Dispensing tips or a camera, up to 0.5 kg, ride beside the pins of a printing robot on a flat tool plate, and this part lets a technician set that plate's height over at least 6 mm. It is held on a 10 mm thick carriage by two M3 threads at (-8, 0) and (14, 0), seen from the front. The tool plate lies flat against its front and is held by M3 screws at (1, 12.5), (1, -12.5) and (-17.5, 11) and an M5 screw at (-17.5, -2). Below, a bracket on the same carriage face fills everything under z -21.

Two upright slots over the carriage's threads give the height setting. They allow 10 mm in all; the bracket stops the plate 2 mm below its middle, so 5 mm up and 2 mm down remain, 7 mm against the 6 asked.

The tool plate lies flat on the front, so no screw head may stand out. The slots are stepped: 6.5 mm wide for the first 3.4 mm, which hides an M3 cap head, and 3.4 mm wide behind, with 2.6 mm of metal under the head. The tool plate comes off to reach both screws.

That step and the threads set the thickness at 6 mm, which also offers the M3 screws up to 6 mm of thread. The plate is 50 × 38 mm, enough to keep the tool plate's four threads clear of the slots. It is milled from the front in 6061-T6, tumbled and anodised. The load, 5 N, is held by the friction of the two screws.

The part in CadQuery (millimetres):

```python
"""Adjusting plate."""

import cadquery as cq


def grid(us, vs):
    return [(u, v) for u in (us if isinstance(us, (tuple, list)) else [us]) for v in (vs if isinstance(vs, (tuple, list)) else [vs])]


def row(count, step, middle=0):
    return [middle + step * (k - (count - 1) / 2) for k in range(count)]


clearance = {2.5: 2.9, 3: 3.4, 4: 4.5, 5: 5.5, 6: 6.6}
counterbore = {3: 6.5, 4: 8, 5: 9.5, 6: 11}
plate_t = 6
adjusting_size, adjust_screws, adjust_travel = (50, 38), grid((-8, 14), 0), 10
slot_rows = row(3, 12.5)
slot_screw_x = 1
clamp_screw = (-17.5, -2)
trim_screw = (-17.5, 11)


def make_adjusting_plate():
    """Sets the height of the tool plate."""
    return (
        cq.Workplane("XZ")
        .rect(*adjusting_size)
        .extrude(plate_t)
        .edges("|Y")
        .fillet(2)
        .faces("<Y")
        .workplane(origin=(0, 0, 0))
        .pushPoints(adjust_screws)
        .slot2D(adjust_travel + clearance[3], clearance[3], 90)
        .cutThruAll()
        .faces("<Y")
        .workplane(origin=(0, 0, 0))
        .pushPoints(adjust_screws)
        .slot2D(adjust_travel + counterbore[3], counterbore[3], 90)
        .cutBlind(-3.4)
        .faces("<Y")
        .workplane(origin=(0, 0, 0))
        .pushPoints(grid(slot_screw_x, slot_rows[::2]) + [trim_screw])
        .hole(3)
        .faces("<Y")
        .workplane(origin=(0, 0, 0))
        .pushPoints([clamp_screw])
        .hole(5)
    )


result = make_adjusting_plate()
```
